A stainless air cylinder tube, 17 mm outside and 16 mm bore, has to be shut for good and leak-tight at each end by this part, which also fastens the tube to an end plate. Measured from the plate's seating face, the tube ends 3 mm out and the piston comes to 15 mm; on the other side the plate has a 17.04 mm seat with a pocket in its floor, 14.8 x 12.6 mm and 2.3 deep with 3.5 mm corners, through which a hollow M10 x 1 screw brings the air and reaches 10.8 mm past the face. The joint carries 675 N along the tube and 10.5 bar, the screw may need 6 N m to undo, the finished tube must slide through 17.2 mm rings, and 4,800 are used a year.

The tube wall is only 0.5 mm, too thin for a 1 mm pitch thread, so the tube's end is rolled into a groove in the cap. That groove is 3.2 mm wide and 0.7 deep, with a square shoulder to pull against.

I turn the cap from 6061 in one chucking, so the 16.98 mm collar and the 15.96 mm spigot run true to each other. The collar fits the plate's seat and still passes the 17.2 mm rings. One O-ring groove on the collar seals to the plate, and one on the spigot seals to the tube.

A 2 mm tongue with milled flats, 12.4 mm apart, sits in the plate's pocket and takes the screw's torque, so the rolled joint doesn't have to. The M10 x 1 thread runs right through for the air. At 13 mm the spigot ends 2 mm short of the piston.

The model, in OpenSCAD:

```openscad
// Tube cap. The flats of its tongue key it in the plate.

$fn = 96;
eps = 0.01;

EDGE = 0.3;  // broken edges and lead-ins
M10 = [10, 1];
BORE = 16;
TUBE_D = 17;
CRIMP_L = 3.2;
CRIMP_DEPTH = 0.7;
GLAND_W = 1.3;
TUBE_ORING = 14.5;
PLATE_ORING = 15.5;
KEY_L = 14.8;
KEY_W = 12.6;
KEY_DEPTH = 2.3;
CAP_L = 13;
COLLAR_L = 3;
// holds the cap against 6 N m while its screw is turned
TONGUE_D = KEY_L - 0.3;
TONGUE_AF = KEY_W - 0.2;
TONGUE_L = KEY_DEPTH - 0.3;
COLLAR_D = TUBE_D - 0.02;
SPIGOT_D = BORE - 0.04;
COLLAR_GLAND_Z = 0.9;
SPIGOT_GLAND_Z = 8.5;
SEAL_LEAD = 0.8;

// A section to revolve about z, from [diameter, z] points.
module half_section(points) {
    polygon([for (p = points) [p[0] / 2, p[1]]]);
}

// The section of an outside groove.
module groove(root, z, width) {
    translate([root / 2, z]) square([root / 2, width]);
}

// A round tongue with two flats, its end chamfered all around.
module tongue() {
    intersection() {
        rotate_extrude()
            half_section([[0, -TONGUE_L], [TONGUE_D - 2 * EDGE, -TONGUE_L],
                          [TONGUE_D, EDGE - TONGUE_L], [TONGUE_D, eps], [0, eps]]);
        rotate([90, 0, 90])
            linear_extrude(2 * TONGUE_D, center = true)
                half_section([[2 * EDGE - TONGUE_AF, -TONGUE_L], [TONGUE_AF - 2 * EDGE, -TONGUE_L],
                              [TONGUE_AF, EDGE - TONGUE_L], [TONGUE_AF, eps],
                              [-TONGUE_AF, eps], [-TONGUE_AF, EDGE - TONGUE_L]]);
    }
}

// The collar and the spigot, with their grooves.
module body() {
    rotate_extrude()
        difference() {
            half_section([[0, 0], [COLLAR_D - 2 * EDGE, 0], [COLLAR_D, EDGE], [COLLAR_D, COLLAR_L],
                          [SPIGOT_D, COLLAR_L], [SPIGOT_D, CAP_L - SEAL_LEAD],
                          [SPIGOT_D - 2 * EDGE, CAP_L], [0, CAP_L]]);
            groove(SPIGOT_D - 2 * CRIMP_DEPTH, COLLAR_L, CRIMP_L);
            groove(PLATE_ORING, COLLAR_GLAND_Z, GLAND_W);
            groove(TUBE_ORING, SPIGOT_GLAND_Z, GLAND_W);
        }
}

// The through hole, with a lead-in at the tongue.
module screw_hole() {
    rotate_extrude()
        half_section([[0, -TONGUE_L - eps], [M10[0] + 2 * (EDGE + eps), -TONGUE_L - eps],
                      [M10[0], EDGE - TONGUE_L], [M10[0], CAP_L + eps], [0, CAP_L + eps]]);
}

difference() {
    union() {
        tongue();
        body();
    }
    screw_hole();
}
```
